Job: the moving rear edge of an aircraft's outer wing, for roll control, 15° up and down.

The wing's section is Selig S1223, chord 225 mm, trailing edge 2 mm thick. The hinge line lies 170 mm aft and 15.3 mm above the leading edge, and from there a line falls 10° aft, along which the hinge legs lie and the horn's base is measured. The fixed wing ends square, 0.5 mm ahead of the hinge line. The bay is 349 mm long, between the next panel and a tip rib.

Four bought hinge points, 3 mm thick with legs 15 mm long, sit 50 and 145 mm either side of the middle. A control horn comes at the middle, underneath: its base is 18 by 14 mm, centred 10.5 mm behind the hinge, with its upper face 2.2 mm below it. A thin skin will be bonded on top.

At 20 m/s the air turns it with about 0.13 N m. It must not rub, and it should stop itself if the linkage fails. We need 20 a year.

With a skin above and four hinges, the air load is small and well spread, so solid routed foam is light and stiff enough. Bays would save little in so thin a section.

The piece is 347.4 mm long, which leaves 0.8 mm at each end of the bay. It carries the wing's section on from the hinge line to the trailing edge, 55 mm further aft.

The front has a flat 2 mm high on the hinge line. From there both faces slope back at 15°. That gives the full travel either way; a little beyond it the bevel meets the square end of the wing and acts as the last stop.

Holes for the hinge legs are 3.1 mm across and 16 mm deep, so the legs go right in with room for glue. They are drilled in a jig, because four pins must share one line.

The horn's base gets a flat seat with 0.1 mm of play a side, which sets it square to the hinge.

CAD program (OpenSCAD, mm):

```openscad
/*
Aileron, about the middle of its hinge line: x along the hinge, y aft, z up.

It is drawn turned up by 10° from its place in the wing, so that the hinge legs lie along y.
*/

$fn = 96;

FIT = 0.1;  // play a side round tenons, tubes and bonded inserts
ARC_FLAT = 0.5;  // between two arcs of a section, where the skin's bends meet
HALF_SPAN = 1000;
CHORD = 225;
WING_TOP = [[12, 46], [57, 21], [122, -3], [680, -13], [123, -40]];  // from the nose aft: an arc's radius, and the slope at its end
WING_TAIL = [[184, 10.2], [207, 5.9], [CHORD, -0.4]];
WING_KNEE = [75, 6.1];  // the underside: a flat, then an arc
WING_SLOPE = 9;
WING_HOLLOW_R = 500;
RIB_T = 2;
MOTOR_X = 270;
NACELLE_W = 56;
HINGE_LAND = 2;
END_GAP = 0.8;
HINGE_D = 3;
HINGE_LEG = 15;
AILERON_HINGE = [170, 15.3];
AILERON_DROOP = 10;
AILERON_THROW = 15;
AILERON_HINGES = [-145, -50, 50, 145];
HORN_BASE = [18, 14];
HORN_BASE_Y = 10.5;
HORN_SEAT = -2.2;
POCKET_R = 3.5;
JOINT_X = MOTOR_X + NACELLE_W / 2;
OUTER_L = (HALF_SPAN - JOINT_X) / 2 - RIB_T;
SPLINE_STEPS = 12;  // facets between two points of a spline

function polar(r, degrees) = r * [cos(degrees), sin(degrees)];

// The way along an arc that bends down from one slope to another.
function bend(r, from, to) = r * [sin(from) - sin(to), cos(to) - cos(from)];

// The slope and the point at which an arc of the wing's top starts.
function slope_at(i) = i == 0 ? 90 : WING_TOP[i - 1][1];
function arc_start(i) = i == 0 ? [0, 0] :
    arc_start(i - 1) + bend(WING_TOP[i - 1][0], slope_at(i - 1), slope_at(i)) + polar(ARC_FLAT, slope_at(i));

// The tangents at the points of a cubic spline; the one before point i is g - c * the next.
function tangents(p, g, last, c = 0, i = 1) =
    i == len(p) - 1 ? [g - c * last, last] :
    let (a = p[i] - p[i - 1], b = p[i + 1] - p[i],
         h = norm(a), k = norm(b),
         q = 2 * (h + k) - k * c,
         rest = tangents(p, (3 * (a * k / h + b * h / k) - k * g) / q, last, h / q, i + 1))
    [g - c * rest[0], each rest];

// A smooth curve through points, with unit tangents at its ends.
function spline(p, first, last) =
    let (m = tangents(p, first, last))
    [
        for (i = [0 : len(p) - 2], k = [0 : SPLINE_STEPS - 1])
            let (t = k / SPLINE_STEPS, a = p[i + 1] - p[i])
            p[i] + a * t * t * (3 - 2 * t)
                + norm(a) * (m[i] * t * (1 - t) * (1 - t) - m[i + 1] * t * t * (1 - t)),
        p[len(p) - 1]
    ];

// The rear of the foam's section, from the top's long arc aft.
module wing_section() {
    edge_slope = asin(sin(slope_at(4)) - (CHORD - arc_start(4)[0]) / WING_TOP[4][0]);
    back = [
        for (i = [3, 4], k = [0 : (i == 4 ? 10 : 9)])
            let (from = slope_at(i), to = i == 4 ? edge_slope : slope_at(i + 1))
            arc_start(i) + bend(WING_TOP[i][0], from, from + (to - from) * k / 10)
    ];
    crest = WING_KNEE + bend(WING_HOLLOW_R, 0, -WING_SLOPE)
        + [0, 2 * WING_HOLLOW_R * (1 - cos(WING_SLOPE))];
    top = spline(back, polar(1, slope_at(3)), polar(1, edge_slope));
    tail = spline([crest, each WING_TAIL], [1, 0], polar(1, -23));
    polygon([each top, for (i = [len(tail) - 1 : -1 : 0]) tail[i]]);
}

// What lies behind the hinge, bevelled for its throw, about the hinge and levelled by its droop.
module flap_section(hinge, throw, droop) {
    bevel = polar(CHORD, 90 - throw);
    y = bevel[0];
    z = bevel[1];
    rotate(droop)
        intersection() {
            translate(-hinge) wing_section();
            polygon([
                [0, HINGE_LAND / 2], [0, -HINGE_LAND / 2],
                [y, -z - HINGE_LAND / 2], [CHORD, 0], [y, z + HINGE_LAND / 2]
            ]);
        }
}

module horn_seat() {
    translate([0, HORN_BASE_Y])
        offset(r = POCKET_R)
            square([HORN_BASE[0] + 2 * FIT - 2 * POCKET_R,
                    HORN_BASE[1] + 2 * FIT - 2 * POCKET_R], center = true);
}

module aileron() {
    half = OUTER_L / 2 - END_GAP;
    difference() {
        translate([-half, 0, 0])
            rotate([90, 0, 90])
                linear_extrude(height = 2 * half)
                    flap_section(AILERON_HINGE, AILERON_THROW, AILERON_DROOP);
        translate([0, 0, HORN_SEAT - 10])
            linear_extrude(height = 10)
                horn_seat();
        for (x = AILERON_HINGES)
            translate([x, 0, 0])
                rotate([90, 0, 0])
                    cylinder(r = HINGE_D / 2 + FIT / 2, h = 2 * HINGE_LEG + 2, center = true);
    }
}

aileron();
```
